Two of these hold a push handle on the end wall of a loaded tool cabinet.

- The handle is a steel tube of 31.75 mm outside diameter, lying level and parallel to the wall. Its centre is 59 mm out from the wall's outer face.
- The wall is 1.2 mm sheet with two 7 mm holes per bracket, one 30 mm above the other, and M6 nuts behind them on a backing plate. The tube's centre is 56 mm above the upper hole.
- A person pushes or pulls with 300 N, square to the wall. With the hand near one end of the tube, a single bracket takes all of it.
- Gloved fingers wrap the tube, so the space behind it should stay open.
- Indoor use, with knocks from passing trolleys. 6,000 a year.

The worst case is 300 N on one bracket, 56 mm above the upper screw: 16,800 N mm. The section has to carry that. A strip 24 mm wide and 4.76 mm thick keeps 17 mm beside the 7 mm hole, a section modulus of 64 mm³. The stress is 262 MPa. Plain S235 yields at 235 MPa, so it would be 11% over and could stay bent. The strip is therefore of S355MC, which yields at 355 MPa and takes the same fold at the same size. The stress is then 74% of yield.

It is a flat strip with one bend, blanked, pierced and folded, then welded to the tube and powder-coated with it. The foot lies flat on the wall. The arm leaves it at 25 degrees above level and aims at the tube's centre, so its square end meets the tube evenly and leaves a small groove for weld on both sides. Since the arm comes from below, the space straight behind the tube stays free for fingers.

The bend's inside radius equals the thickness. The 7 mm holes give the M6 screws 1 mm of play to line up with the wall. The foot's lower corners are rounded to 5 mm, as they stand out where people brush past.

The model, in CadQuery:

```python
"""Handle bracket."""

from math import cos, radians, sin, tan
import cadquery as cq

TUBE_D, TUBE_OUT, TUBE_Z = 31.75, 59, 946
BRACKET_W = 24
BRACKET_T = 4.76  # S355MC, as S235 would yield at the upper hole
BRACKET_SLOPE = 25
BRACKET_ZS = (860, 890)
M6_HOLE = 7
FRONT = "XZ"  # x out from the wall, z up, seen along the tube

slope = radians(BRACKET_SLOPE)
tip = (
    TUBE_OUT - TUBE_D / 2 * cos(slope) - BRACKET_T / 2 * sin(slope),
    -TUBE_D / 2 * sin(slope) + BRACKET_T / 2 * cos(slope),
)
knee = (0, tip[1] - tip[0] * tan(slope))
inner_knee = (BRACKET_T, knee[1] - BRACKET_T * tan(radians(90 - BRACKET_SLOPE) / 2))
bottom = BRACKET_ZS[0] - TUBE_Z - BRACKET_W / 2

# folded sheet, of inside radius BRACKET_T
bracket = (
    cq.Workplane(FRONT)
    .polyline([
        tip,
        knee,
        (0, bottom),
        (BRACKET_T, bottom),
        inner_knee,
        (tip[0] + BRACKET_T * sin(slope), tip[1] - BRACKET_T * cos(slope)),
    ])
    .close()
    .extrude(BRACKET_W / 2, both=True)
)
bracket = (
    bracket
    .edges("|Y").edges(cq.selectors.NearestToPointSelector((knee[0], 0, knee[1])))
    .fillet(2 * BRACKET_T)
    .edges("|Y").edges(cq.selectors.NearestToPointSelector((inner_knee[0], 0, inner_knee[1])))
    .fillet(BRACKET_T)
    .faces("<Z").edges("|X").fillet(5)
)

holes = (
    cq.Workplane("YZ")
    .pushPoints([(0, z - TUBE_Z) for z in BRACKET_ZS])
    .circle(M6_HOLE / 2)
    .extrude(BRACKET_T)
)

result = bracket.cut(holes)
```
